The fixed half of a drone's outrunner motor stands on a 69 mm round housing, with M3 screws coming up through four 7.4 mm bosses, tapering to 7.1 mm at the top, on a 29 mm radius and reaching 4.5 mm above the housing. Counting up from the housing's top, it holds two 8 x 16 x 5 mm bearings at 0 to 5 and 20 to 25 mm, and a glued stator of 22 mm bore and 60 mm diameter at 11 to 21 mm, whose coils hang down to 7.5 mm; the rotor's ring, 64.4 mm in bore, starts at 6 mm, its magnets, 60.8 mm in bore, at 10.5 mm, and its bell at 27 mm. The shaft pulls up on the lower bearing with 50 N or is knocked down on the upper one, the stator twists with 1.3 N m, filtered air and three leads come up from the housing, outside air and rain should stay out of it, and 20,000 are made a year.

Bearings and stator must share one axis, or the air gap varies. So they sit on one central column of a die-cast A380 base, and the stator seat and upper bearing seat are turned in one chucking. The lower seat is then cut with the base held by the stator seat.

At the upper bearing the column is 21.96 mm outside and 15.99 mm inside, a 3 mm wall. Between the bearings a 15 mm long shoulder remains, its bore tapering from 14.2 to 13.4 mm: lift presses the lower bearing up against it, and a knock presses the upper one down.

Eight 8.4 mm holes pass air and leads. Each has a 1.5 mm rim to keep water on the floor out of the housing, and four 2 mm side holes, 90 degrees apart, drain it. A single drain would work only near level: it would lie 52 mm from the far edge of the opposite air hole, so at a lean of 1.6 degrees away from the drain (1.5 / 52) water would run over the rim first. With four, one lies low whichever way the drone leans. The worst lean is midway between two drains, where an air hole's far edge lies 1.8 mm further out than they do, and there the rim holds to about 40 degrees (1.5 / 1.8). A lip rises 3.6 mm into the rotor's ring with a 0.2 mm gap, which chokes the way for unfiltered air to 40 mm2; the drains add 13 mm2. Its outside is turned in the same chucking as the stator seat, as a cast face would not hold that gap.

Below, a 1.5 mm ring fits inside the four bosses and centres the base. Raised pads hold 5 mm of thread, of which the screws engage 4.5 mm.

The part in OpenSCAD (millimetres):

```openscad
// Motor base.

$fn = 96;
eps = 0.01;

function ring(radius, count, start = 0) =
    [for (k = [0 : count - 1]) radius * [cos(start + 360 * k / count), sin(start + 360 * k / count)]];

SEAT_PLAY = 0.04;
POD_D = 69;
POD_SCREW_R = 29;
POD_BOSS_D = 7.4;
POD_SCREWS = ring(POD_SCREW_R, 4, 45);
WEEP_D = 2;
WEEP_L = 5;
// the motor's heights count from its base
BASE_T = 3;
BASE_BOSS = 5;
BASE_RIM = 5;
BASE_H = 26.2;
AIR_HOLE_R = 18.7;
AIR_HOLE_D = 8.4;
AIR_RIM_H = 1.5;
// a lip reaches up inside the rotor's ring, so that the cooling air comes from the housing
LIP_BORE = 61.2;
LIP_H = 9.6;
LIP_GAP = 0.2;
STATOR_BORE = 22;
STATOR_Z = 11;
BEARING_D = 16;
BEARING_SEAT = 15.99;
BEARING_W = 5;
// a shoulder of the base between the bearings holds the rotor both ways
ABUTMENT_D = 14.2;
ABUTMENT_L = 15;
UPPER_BEARING_Z = BEARING_W + ABUTMENT_L;
RING_BORE = 64.4;

// A drafted boss or cored hole that narrows away from its root, which reaches eps below z = 0.
module post(d, height, draft) {
    translate([0, 0, -eps])
        cylinder(r1 = d / 2 + eps * tan(draft), r2 = d / 2 - height * tan(draft), h = height + eps);
}

module motor_base_section() {
    pilot = POD_SCREW_R - POD_BOSS_D / 2;
    lip = RING_BORE / 2 - LIP_GAP;
    // fillet between the floor and the drafted stator post
    fillet_r = 1;
    wall = atan2(STATOR_Z + 0.4 - BASE_T, 12.7 - 13);
    centre = [13 + fillet_r / tan(wall / 2), BASE_T + fillet_r];
    steps = 24;

    polygon(concat(
        [
            [BEARING_D / 2 - 0.3, 0],
            [pilot - 2.2, 0],
            [pilot - 2, -1.5],
            [pilot - 0.3, -1.5],
            [pilot, 0],
            [POD_D / 2 - 0.3, 0],
            [POD_D / 2 - 0.5, BASE_RIM],
            [lip, BASE_RIM],
            [lip, LIP_H],
            [LIP_BORE / 2 + 0.2, LIP_H],
            [LIP_BORE / 2, BASE_T]
        ],
        [for (i = [0 : steps])
            let (a = 270 + (wall - 180) * i / steps)
            centre + fillet_r * [cos(a), sin(a)]],
        [
            [12.7, STATOR_Z + 0.4],
            [STATOR_BORE / 2 + 0.7, STATOR_Z + 0.4],
            [STATOR_BORE / 2 + 0.3, BASE_H],
            [BEARING_D / 2 - 0.3, BASE_H],
            [BEARING_D / 2 - 0.5, UPPER_BEARING_Z + 0.4],
            [ABUTMENT_D / 2 - 0.4, UPPER_BEARING_Z + 0.4],
            [ABUTMENT_D / 2, BEARING_W - 0.4],
            [BEARING_D / 2 - 0.5, BEARING_W - 0.4]
        ]
    ));
}

module motor_base_casting() {
    difference() {
        union() {
            rotate_extrude($fn = 192) motor_base_section();
            for (p = POD_SCREWS)
                translate([p[0], p[1], BASE_T]) post(7, BASE_BOSS - BASE_T, 5);
            // rims keep water on the base out of the housing
            for (p = ring(AIR_HOLE_R, 8))
                translate([p[0], p[1], BASE_T]) post(AIR_HOLE_D + 2, AIR_RIM_H, 5);
        }
        // for cooling air and the phase leads
        for (p = ring(AIR_HOLE_R, 8))
            translate(p) post(AIR_HOLE_D, BASE_BOSS, 3);
    }
}

// A bearing's seat with a chamfered mouth at z = 0, going up.
module bearing_seat(depth) {
    translate([0, 0, -eps]) {
        cylinder(d = BEARING_SEAT, h = depth + eps, $fn = 192);
        cylinder(r1 = BEARING_SEAT / 2 + 0.3 + eps, r2 = BEARING_SEAT / 2, h = 0.3 + eps, $fn = 192);
    }
}

module stator_seat() {
    seat = (STATOR_BORE - SEAT_PLAY) / 2;
    rotate_extrude($fn = 192)
        polygon([
            [seat, STATOR_Z],
            [15, STATOR_Z],
            [15, BASE_H + eps],
            [seat - 0.4 - eps, BASE_H + eps],
            [seat, BASE_H - 0.4]
        ]);
}

difference() {
    motor_base_casting();

    bearing_seat(BEARING_W);
    translate([0, 0, BASE_H]) mirror([0, 0, 1]) bearing_seat(BASE_H - UPPER_BEARING_Z);

    stator_seat();

    for (p = POD_SCREWS)
        translate([p[0], p[1], -1]) cylinder(r = 1.5, h = BASE_BOSS + 2);

    // drains: one lies low whichever way the drone leans
    for (turn = [0, 90, 180, 270])
        rotate([0, 0, turn])
            translate([POD_D / 2, 0, BASE_T])
                rotate([0, -90, 0]) cylinder(d = WEEP_D, h = WEEP_L);
}
```
